A mower sets its cutting height by sliding the blade motor's cup up and down. I need the bridge that holds the lift motor over it. Datum: ground under the blade spindle, x forward, mm.

- Chassis: four 4.2 screws from above at (−40, ±77) and (−99, ±28), on bosses at z 132.
- Lift motor: 42.3 square, upright on z 205 at (−66, 0); 22 pilot, four M3 on a 31 square; its screw hangs down.
- Guide rods: 8 in diameter, at (−42, ±51), ending at z 202. They stand loose in the chassis and need a hold at the top.
- Cup: 84 wide round the spindle, 90 at its rim, with ears round the rods out to y ±63. A shelf at its top runs back to x −81 and carries the screw's nut, which stands 3.5 above it. The cup travels 40 and must stop when its top reaches z 196.
- Lid above: z 206 within y ±70, higher over the motor.

The lift pushes or pulls with up to 80 N. It is dry inside. 20,000 a year.

The 80 N between motor and cup returns through four feet, about 20 N each, or at the upper stop through the deck alone. There each side bends the deck with 40 N on a lever of 30 mm, 1200 N·mm, which makes about 15 MPa over its width of 54 mm. PP-GF30 bears some 70 MPa, so a 3 mm wall is ample and stiffness comes from the shape. One moulding replaces a plate, pillars and rod clamps.

It is a hood with three closed sides, open toward the cup so that the cup can pass. Its deck runs from z 202 to 205, 1 mm under the lid. The edge rounding on top is kept small, because the motor needs the flat.

Two bosses hang from the deck to z 196. They take the tops of the rods, whose ends the deck closes off, so the rods need no fastening. Their lower faces are also the cup's upper stop. The seats run to z 203, 1 mm past the rods' ends, and leave 2 mm of deck above them. An 80 mm pin may be up to 0.75 mm over length, and in seats that ended at z 202 it would hold the hood off its feet or bow the deck.

One rod seat is round. The other is a slot with 0.5 mm of play each way across, so the rods take their spacing from the cup and do not jam. The walls lean by 0.8° for the mould.

The model, in build123d:

```python
"""Lift hood."""

import math
from build123d import *

WALL = 3  # thickness of walls, deck and feet
DRAFT = 1
CORNER_R = 1.5
SCREW_HOLE = 4.6
CUP_TOP = 196
ROD_AT = (-42, 51)
ROD_D = 8
LEAD_X = -66
DECK_Z, HOOD_Z, HOOD_SCREWS = 202, 132, [(-40, 77), (-99, 28)]
STEPPER_PITCH = 31


def both(points):
    """Each plan point and its twin on the other side."""
    return [(p[0], side * p[1], *p[2:]) for p in points for side in (1, -1)]


def paired(shapes):
    return [*shapes, *(s.mirror(Plane.XZ) for s in shapes)]


def lean(height, draft=DRAFT):
    return abs(height) * math.tan(math.radians(draft))


def post(d, tip, root, at=(0, 0), draft=0.6):
    """A drafted boss or core pin along z, d across at its tip."""
    place = Plane((at[0], at[1], tip), z_dir=(0, 0, root - tip))
    return Solid.make_cone(d / 2, d / 2 + lean(root - tip, draft), abs(root - tip), place)


def rod(d, z0, z1, at=(0, 0)):
    return Solid.make_cylinder(d / 2, abs(z1 - z0), Plane((at[0], at[1], min(z0, z1))))


def section(*points):
    """An upright face through (radius, z) or (x, z) corners, to revolve or extrude."""
    return Face(Wire.make_polygon([(r, 0, z) for r, z in points]))


def level_edges(shape, *levels):
    return [e for z in levels for e in shape.edges() if all(abs((e @ t).Z - z) < 0.001 for t in (0, 0.4, 1))]


def side_view(points, half=300):
    """A side profile (x, z), extruded to both sides."""
    return Solid.extrude(section(*points).moved(Pos(0, -half, 0)), (0, 2 * half, 0))


def outline(points, r=0, grow=0, z=0):
    """A level outline through corner points (counter-clockwise), moved outward by grow and rounded by r + grow."""
    corners = [Vector(*p[:2], z) for p in points]
    ways = [(b - a).normalized() for a, b in zip(corners, corners[1:] + corners[:1])]
    edges, ends = [], []
    for p, a, b in zip(corners, ways[-1:] + ways[:-1], ways):
        out = Vector(a.Y + b.Y, -a.X - b.X) / (1 + a.dot(b))
        turn = a.cross(b).Z / (1 + a.dot(b))
        back = (r + math.copysign(1, turn) * grow) * abs(turn) if r else 0
        ends.append((p + out * grow - a * back, a, p + out * grow + b * back))
    for (start, way, end), following in zip(ends, ends[1:] + ends[:1]):
        edges += [Edge.make_tangent_arc(start, way, end)] if r else []
        edges.append(Edge.make_line(end, following[0]))
    return Wire(edges)


def block(points, tip, root, r=0, grow=0, draft=DRAFT):
    """A drafted prism along z that has the outline at its tip and widens toward its root."""
    return Solid.make_loft([outline(points, r, grow, tip), outline(points, r, grow + lean(root - tip, draft), root)], ruled=True)


def box(x0, x1, y0, y1):
    return [(x0, y0), (x1, y0), (x1, y1), (x0, y1)]


def rod_seats(z0, z1):
    """From the spindle: the left guide rod's hole, and the slot in which the right one finds the pitch of the cup's bushes."""
    (x, y), r = ROD_AT, ROD_D / 2 + 0.05
    return [rod(2 * r, z0, z1, ROD_AT), block(box(x - r, x + r, -y - r - 0.5, -y + r + 0.5), z0, z1, r - 0.4, draft=0)]


def stepper_screws():
    return [(LEAD_X + a * STEPPER_PITCH / 2, b * STEPPER_PITCH / 2) for a in (1, -1) for b in (1, -1)]


half = [(0, 67), (-56, 67), (-90, 26)]
plan = half + [(x, -y) for x, y in half[::-1]]
feet = [box(x - 7, x + 7, min(y, 0.8 * y) - 6, max(y, 0.8 * y) + 6) for x, y in both(HOOD_SCREWS[:1])] + [box(x - 6, x + 24, y - 7, y + 7) for x, y in both(HOOD_SCREWS[1:])]
with BuildPart() as hood:
    add(block(plan, DECK_Z + WALL, HOOD_Z, 8, draft=0.8))
    fillet(level_edges(hood, DECK_Z + WALL), 2.5)  # the stepper needs the rest of the flat
    add([block(foot, HOOD_Z + WALL, HOOD_Z, 4) for foot in feet])
    fillet(level_edges(hood.edges(Select.NEW), HOOD_Z + WALL), CORNER_R)
    add(block(plan, DECK_Z, HOOD_Z - 1, 8, -WALL, 0.8), mode=Mode.SUBTRACT)
    fillet(level_edges(hood, DECK_Z), CORNER_R)
    add(side_view([(-33, DECK_Z + 5), (-29, HOOD_Z - 2), (20, HOOD_Z - 2), (20, DECK_Z + 5)]), mode=Mode.SUBTRACT)  # open toward the cup
    add(paired([post(ROD_D + 6, CUP_TOP, DECK_Z + 1, ROD_AT)]))
    add(rod_seats(CUP_TOP, DECK_Z + 1), mode=Mode.SUBTRACT)  # the rods end at DECK_Z, but may be 0.75 over length
    add([rod(22.3, DECK_Z, DECK_Z + WALL, (LEAD_X, 0)), *(rod(3.4, DECK_Z, DECK_Z + WALL, p) for p in stepper_screws())], mode=Mode.SUBTRACT)
    add([rod(SCREW_HOLE, HOOD_Z, HOOD_Z + WALL, p) for p in both(HOOD_SCREWS)], mode=Mode.SUBTRACT)

result = hood.part
```
